Inside a robot waiter's head, one support must carry face, skull, cap, camera and speaker, under 2 kg in all, on a fixed neck; 200 a year, indoors. With the origin at the middle of the neck's top and y rearward, M5 screws go down at (±28, ±21), a cable bushing needs a 30 mm hole in the middle, and a moulding stub may stand up at y 30. The camera sits level at z 167 with M3 screws at y ±22. The face's block ends at y −45 with M4 screws at x ±12, z 131; two posts for the skull, tapped M5, start at y −42, x ±14, z 95; the cap's block ends at y 49 with M3 screws at x ±11, z 183, where the head is about 120 mm wide inside; the speaker bolts on at y 72, x ±31, z 52.

All the seats are level or upright and lie one behind another, so a single strip of 3 mm aluminium with four bends reaches every one. It starts with a flange for the speaker, crosses the neck's top, rises in front behind the face, runs back under the camera and turns up for the cap. Laser cutting and bending need no tool.

The strip is 76 mm wide at the neck, to take the four M5 screws and the speaker's pair 62 mm apart. Above the speaker it narrows to 38 mm, which is enough for the face, skull and cap screws and leaves room beside it for the leads and for a key down to the neck's screws. The eyes end over 30 mm in front of it.

A 10 mm hole at y 30 lets the neck's moulding stub stand free, so the foot lies flat. Camera and speaker screw into M3 threads in the sheet, six turns each; the other holes are clear.

The model, in build123d:

```python
"""Head bracket, in the robot's coordinates: the middle of the neck's top lies at (0, -20, 1283)."""

import math
from build123d import *

SIDES = (1, -1)
CORNERS = [(1, -1), (-1, -1), (1, 1), (-1, 1)]
Y = Vector(0, 1, 0)
Z = Vector(0, 0, 1)
CLEAR = {3: 3.4, 4: 4.5, 5: 5.5, 6: 6.6, 8: 9}
BEND_R = {1.5: 2, 2: 2, 3: 4, 4: 5, 5: 6, 6: 7}  # inside radius for each sheet
NECK_Y = -20
NECK_TOP = 1283
NECK_GATE, GATE_RELIEF = (0, NECK_Y + 30, NECK_TOP), 10  # the gate's vestige stands free in a hole of the head bracket
SPEAKER_Z = 1335
NECK_BOLTS = (28, 21)
CABLE_HOLE = 30
BRACKET_T, BRACKET_Y, BRACKET_TOP, BRACKET_BACK, SKULL_SCREW = 3, -62.2, 1450, 32, (14, 1378)
FACE_SCREW, CAP_SCREW, SPEAKER_Y = (12, 1414), (11, 1466), 52
NECK_POSTS = [(sx * NECK_BOLTS[0], NECK_Y + sy * NECK_BOLTS[1]) for sx, sy in CORNERS]


def toward(point, way):
    return Plane(point, z_dir=way).location


def holes(d, length, *places):
    """Holes through, centred on each place."""
    with Locations(*places):
        Cylinder(d / 2, length, mode=Mode.SUBTRACT)


def bent(t, *corners):
    """The side view of a bent sheet, from the corners of its middle line."""
    points = [Vector(c) for c in corners]
    lefts = [Z.cross(b - a).normalized() for a, b in zip(points, points[1:])]
    mitres = [lefts[0], *((a + b) / (1 + a.dot(b)) for a, b in zip(lefts, lefts[1:])), lefts[-1]]
    face = Face(Wire.make_polygon([*(p - m * t / 2 for p, m in zip(points, mitres)), *[p + m * t / 2 for p, m in zip(points, mitres)][::-1]]))
    for p, m, a, b in zip(points[1:], mitres[1:], lefts, lefts[1:]):
        inside = m * math.copysign(t / 2, a.cross(b).Z)
        for corner, radius in ((p + inside, BEND_R[t]), (p - inside, BEND_R[t] + t)):
            face = face.fillet_2d(radius, [face.vertices().sort_by_distance(corner)[0]])
    return face


def mirrored(points):
    return [*points, *((-x, y) for x, y in points[::-1] if x)]


def at_height(z, points):
    return [(x, y, z) for x, y in points]


CAMERA_SCREWS = [(0, NECK_Y + s * 22) for s in SIDES]
SPEAKER_SCREWS = [(s * 31, SPEAKER_Z) for s in SIDES]

t, upright, top = BRACKET_T, BRACKET_Y - BRACKET_T / 2, BRACKET_TOP - BRACKET_T / 2
with BuildPart() as bracket:
    extrude(Plane.YZ * bent(t, (SPEAKER_Y - t / 2, SPEAKER_Z + 8), (SPEAKER_Y - t / 2, NECK_TOP + t / 2), (upright, NECK_TOP + t / 2), (upright, top), (BRACKET_BACK - t / 2, top), (BRACKET_BACK - t / 2, CAP_SCREW[1] + 6)), amount=38, both=True)
    with BuildSketch(Plane.XZ):
        Polygon(*mirrored([(38, NECK_TOP), (38, SPEAKER_Z + 15), (19, FACE_SCREW[1] - 15), (19, BRACKET_TOP + 40)]), align=None)
    extrude(amount=100, both=True, mode=Mode.INTERSECT)
    holes(CLEAR[5], 3 * t, *at_height(NECK_TOP, NECK_POSTS), *(toward((s * SKULL_SCREW[0], BRACKET_Y, SKULL_SCREW[1]), Y) for s in SIDES))
    holes(CABLE_HOLE, 3 * t, (0, NECK_Y, NECK_TOP))
    holes(GATE_RELIEF, 3 * t, NECK_GATE)
    holes(CLEAR[4], 3 * t, *(toward((s * FACE_SCREW[0], BRACKET_Y, FACE_SCREW[1]), Y) for s in SIDES))
    holes(CLEAR[3], 3 * t, *(toward((s * CAP_SCREW[0], BRACKET_BACK, CAP_SCREW[1]), Y) for s in SIDES))
    holes(3, 3 * t, *at_height(BRACKET_TOP, CAMERA_SCREWS), *(toward((x, SPEAKER_Y, z), Y) for x, z in SPEAKER_SCREWS))

result = bracket.part
```
